The satellite antenna of a vineyard robot must stand at least 80 mm above the cabinet's roof. The antenna is 48 mm across and 14 high, with an M6 stud 9 mm long below. The roof is 1.5 mm steel sheet with one 6.6 mm hole, a sealing washer of 22 mm outside diameter on top, and an M6 screw coming up from inside that reaches 8 mm past the washer. Vine shoots may knock the antenna sideways with 50 N. One person must be able to tighten it from inside while something stops the support from turning. Five a year, in all weathers.

One turned piece of 6061 does it, 100 mm tall, with an M6 thread 12 mm deep in each end for the antenna's stud and the screw from inside.

The foot is 22 mm across, the same as the sealing washer, so that it presses the whole seal. Above it a cone leads to an 11 mm stem.

To hold it against turning, a 5 mm pin goes through a reamed cross hole 36 mm up, where a hand can grip it. That hole is the weakest place. A knock of 50 N at the antenna's middle, 71 mm above, gives 3,550 N mm. With the hole lying in the knock's direction, about 45 mm³ of section is left, so the stress is 79 MPa, less than a third of the alloy's yield. The long thin stem is turned with a steady, and the piece is painted with its threads and the pin's hole masked.

The model, in CadQuery:

```python
"""Antenna stalk."""

import math
import cadquery as cq

STALK_H = 100
STALK_PIN_Z = 36
FOOT_D, FOOT_H = 22, 12
STALK_D = 11
CONE_TOP = 20
FOOT_CHAMFER = 1
TOP_CHAMFER = 0.5
THREAD_D, THREAD_DEPTH, PITCH = 6, 12, 1
PIN_D = 5

# the foot's chamfer is measured along the side and along the cone
run, rise = (FOOT_D - STALK_D) / 2, CONE_TOP - FOOT_H
slant = math.hypot(run, rise)

# half the turned piece, as radius and height
stalk = (
    cq.Workplane("XZ")
    .polyline([
        (0, 0),
        (FOOT_D / 2, 0),
        (FOOT_D / 2, FOOT_H - FOOT_CHAMFER),
        (FOOT_D / 2 - FOOT_CHAMFER * run / slant, FOOT_H + FOOT_CHAMFER * rise / slant),
        (STALK_D / 2, CONE_TOP),
        (STALK_D / 2, STALK_H - TOP_CHAMFER),
        (STALK_D / 2 - TOP_CHAMFER, STALK_H),
        (0, STALK_H),
    ])
    .close()
    .revolve(360, (0, 0), (0, 1))
)

# blind tapped hole, with its core drilled two pitches deeper
thread = (
    cq.Workplane("XY")
    .circle(THREAD_D / 2)
    .extrude(THREAD_DEPTH)
    .union(cq.Workplane("XY").circle((THREAD_D - PITCH) / 2).extrude(THREAD_DEPTH + 2 * PITCH))
)

# the pin by which it is held while it is screwed down
pin = cq.Workplane("YZ", origin=(0, 0, STALK_PIN_Z)).circle(PIN_D / 2).extrude(STALK_D, both=True)

result = (
    stalk
    .cut(thread)
    .cut(thread.mirror("XY").translate((0, 0, STALK_H)))
    .cut(pin)
)
```
